- One pole of the charging contacts on a patrol robot's nose. The dock's sprung contact presses on its front face several times a day.
- Datum: the middle of its back face, which lies on a 3 mm insulating plate, 140 mm long and 42 mm high.
- The plate has two 4.5 mm holes for this pole, 40 mm to each side of the datum. M4 × 8 screws come through from behind and must not show in front.
- The other pole sits 22 mm away, centre to centre; keep at least 8 mm of air between them.
- The dock's contact is 20 mm wide and 5 mm high, and may arrive 40 mm off to either side.
- 8 A while charging, fused at 10 A.
- Wiped with disinfectant.
- 240 a year.

The dock's contact can reach 40 + 10 = 50 mm from the middle, so a 115 mm bar catches it with 7.5 mm to spare at each end. A height of 12 mm leaves a 10 mm gap to the other pole.

Copper bar, sawn to length and nickel-plated, needs no shaping beyond its two threads. Current hardly matters: 8 A through 12 × 10 mm is 0.07 A/mm².

The thickness comes from the screws. Through the 3 mm plate, an M4 × 8 reaches 5 mm into the bar. I cut 6.5 mm of thread in a blind hole 7.9 mm deep. With the drill's point, that leaves 1.1 mm of copper under the front face, which stays whole for the dock.

The part in CadQuery (millimetres):

```python
"""Contact bar."""

import cadquery as cq

SIDES = (-1, 1)
BAR_L = 115
BAR_W = 12
BAR_T = 10
BAR_SCREWS = 80
PITCH = {3: 0.5, 4: 0.7, 5: 0.8, 6: 1, 8: 1.25}


def tapped(d, deep):
    """A blind thread going up from the XY plane, with the tap drill's hole and point beyond it."""
    core, floor = (d - PITCH[d]) / 2, deep + 2 * PITCH[d]
    return (
        cq.Workplane("XZ")
        .polyline([(0, 0), (d / 2, 0), (d / 2, deep), (core, deep), (core, floor), (0, floor + 0.6 * core)])
        .close()
        .revolve(360, (0, 0), (0, 1))
    )


bar = cq.Workplane("XY").box(BAR_L, BAR_W, BAR_T, centered=(True, True, False))
for side in SIDES:
    bar = bar.cut(tapped(4, 6.5).translate((side * BAR_SCREWS / 2, 0, 0)))

result = bar
```
